A gear wheel of 39 teeth for the turn counter in a motor's encoder. Datum: the encoder base's mounting face on the wheel's axis; z away from the motor, gears on the negative side.

- Pinion: 22 teeth, module 0.6, 20 degrees, steel, 18.3 away, z −4.5 to −1.5.
- Shaft: 3 mm, with a flat 1.1 from its axis below z −0.5. A clip holds the wheel from below at about z −4.1.
- Bearing: inner ring of 4 bore with its face at z 1.5, behind a 7 mm hole in the base. The wheel must reach it without rubbing on the base.
- Nothing may pass 33 from the pinion's axis.
- Up to 2,850 rpm, almost no torque, greased, up to 110 °C. Angle error from play well below 4 degrees.
- 10,000 a year.

At 110 °C acetal is too near its limit, so the wheel is moulded in PA6-GF30, in a heat-stabilised grade.

The pitch circle is 23.4 and the tips reach 24.6, or 30.6 from the pinion's axis. Teeth are 3 wide. Backlash of 0.2 in the mesh allows for moulding errors and heat, and costs only 1 degree at the wheel.

A recess 1.4 deep leaves a web of 1.6 and a rim of 1.5 under the teeth, so the walls shrink alike and the gear stays round. The hub rises through the base's hole to z 1.5. It is 5.4 across there, clear of the 7 mm hole, and meets only the inner ring.

The bore is 3.1 on a 3 mm shaft, since a press fit could split the 1.15 wall of glass-filled plastic. A moulded flat carries the drive, but its play of 0.05 would let a dry wheel turn 2.9 degrees either way, and 6 with the shaft pushed off centre. That is too much for the turn counter, so the wheel must be glued to the shaft with an epoxy that stands 110 °C and fills the play.

CAD program (build123d, mm):

```python
"""Wheel 39."""

from functools import cache
from math import acos, cos, degrees, radians, sin, tan
from build123d import *

ROOT_RADIUS = 0.6
MODULE = 0.6
BACKLASH = 0.2
WHEEL_FACE, WHEEL_GAP, WHEEL_PLAY, LIP = 3, 1, 0.1, 1.5
COUNTER_END = 3
COUNTER_FLAT = 1.1
COUNTER_SHOULDER = 5.4
UP = (Align.CENTER, Align.CENTER, Align.MIN)
DOWN = (Align.CENTER, Align.CENTER, Align.MAX)


def polar(radius, angle):
    return radius * cos(radians(angle)), radius * sin(radians(angle))


def outline(corners, plane=Plane.XY):
    """A closed sketch through corners (u, v) or (u, v, radius)."""
    with BuildSketch(plane) as sketch:
        Polygon(*[c[:2] for c in corners], align=None)
        for u, v, *radius in corners:
            if radius:
                fillet(sketch.vertices().sort_by_distance((u, v, 0))[0], radius[0])
    return sketch.sketch


def section(*corners):
    """Half a section (radius, z), to be revolved about z."""
    return outline(corners, Plane.XZ)


@cache
def gear_outline(teeth):
    """Involute teeth of 20 degrees; the first points along x."""
    pitch = MODULE * teeth / 2
    base, root, tip = pitch * cos(radians(20)), pitch - 1.25 * MODULE, pitch + MODULE
    roll = lambda r: degrees(tan(acos(min(base / r, 1))) - acos(min(base / r, 1)))
    half = lambda r: 90 / teeth - degrees(BACKLASH / 4 / pitch) + roll(pitch) - roll(r)
    with BuildSketch() as sketch:
        with BuildLine():
            for k in range(teeth):
                middle = 360 / teeth * k
                for side in (-1, 1):
                    ThreePointArc(*[polar(r, middle + side * half(r)) for r in (root, pitch, tip)])
                Line(polar(tip, middle - half(tip)), polar(tip, middle + half(tip)))
                Line(polar(root, middle + half(root)), polar(root, middle + 360 / teeth - half(root)))
        make_face()
    return sketch.sketch


def flatted(diameter, flat, z=0):
    """A circle with one flat toward +y."""
    with BuildSketch(Plane.XY.offset(z)) as sketch:
        Circle(diameter / 2)
        with Locations((0, flat)):
            Rectangle(diameter, diameter, align=(Align.CENTER, Align.MIN), mode=Mode.SUBTRACT)
    return sketch.sketch


WHEEL_BOTTOM = -WHEEL_GAP - WHEEL_FACE
teeth = 39

bore, rim = COUNTER_END + WHEEL_PLAY, MODULE * (teeth / 2 - 1.25) - 1.5
with BuildPart() as wheel:
    extrude(Pos(Z=WHEEL_BOTTOM) * gear_outline(teeth), amount=WHEEL_FACE)
    revolve(section((COUNTER_SHOULDER / 2 + 0.1, -WHEEL_GAP), (COUNTER_SHOULDER / 2 + 0.4, -WHEEL_GAP - 1.4, ROOT_RADIUS), (rim - 0.3, -WHEEL_GAP - 1.4, ROOT_RADIUS), (rim, -WHEEL_GAP)), Axis.Z, mode=Mode.SUBTRACT)
    with Locations((0, 0, -WHEEL_GAP)):
        Cone(COUNTER_SHOULDER / 2 + 0.1, COUNTER_SHOULDER / 2, WHEEL_GAP + LIP, align=UP)
    extrude(flatted(bore, COUNTER_FLAT + WHEEL_PLAY / 2, WHEEL_BOTTOM), amount=WHEEL_FACE, mode=Mode.SUBTRACT)
    with Locations((0, 0, -WHEEL_GAP)):
        Cylinder(bore / 2, WHEEL_GAP + LIP, align=UP, mode=Mode.SUBTRACT)
    with Locations((0, 0, LIP)):
        Cone(bore / 2, bore / 2 + 0.3, 0.3, align=DOWN, mode=Mode.SUBTRACT)

result = wheel.part
```
